- Service draws a generator out of the front of a plasma cleaner's lower bay. This part stops it tipping forward on the way.
- Datum: the cabinet's front face for depths, the generator's top for heights.
- Generator: 430 wide, 380 deep, about 11 kg, its centre taken at mid-depth. When home, its rear edge is at 381. It slides on runners that begin at 13.
- Above it, two frame members of 25 square S235 tube run from 25 to 525. Their undersides are 17.5 above the generator's top. One of these parts goes under each.
- The generator must slide freely, yet tip by less than 1 degree when its centre passes the runners' ends.
- Drawn out by 280, it presses up with 108 x 102 / 88 = 125 N, perhaps all on one side.
- Two per machine, 400 a year.

The generator starts to tip once it is drawn out by 191 - 13 = 178. Its rear edge is then at 381 - 178 = 203, so something must already lie over it there.

- **Form:** a plain 240 length of 16 x 16 x 1.5 square tube in S235, sawn square and welded under the frame member.
- **Length:** it runs from 25 to 265. That is 62 behind the place where tipping starts, and it holds the rear edge down until that is almost at the front.
- **Height:** 16 in a space of 17.5 leaves 1.5 over the generator. It slides freely, and tips by 1.5 / 190, or about 0.5 degrees, before it touches.
- **Strength:** the member above backs the tube along its whole length. The 125 N goes straight up into it and does not bend the tube.
- **Ends:** left open, so the welds close no hollow and no vent hole is needed.

The part in FreeCAD (millimetres):

```python
"""Hold down rail. Keeps the generator level as it is drawn out"""

import FreeCAD as App
import Part
from FreeCAD import Vector

TUBE_R = 2
TUBE_WALL = 1.5
HOLD_DOWN, HOLD_DOWN_L = 16, 240  # square tube, 1.5 over the lid
length = HOLD_DOWN_L
side = HOLD_DOWN


def rounded_bar(width, radius):
    """Square bar along X, centred on the origin, with its long edges rounded"""
    bar = Part.makeBox(length, width, width, Vector(-length / 2, -width / 2, -width / 2))
    long_edges = [e for e in bar.Edges if e.BoundBox.XLength > length / 2]
    return bar.makeFillet(radius, long_edges)


outer = rounded_bar(side, TUBE_R)
inner = rounded_bar(side - 2 * TUBE_WALL, TUBE_R - TUBE_WALL)
tube = outer.cut(inner)

result = tube
Part.show(result)
```
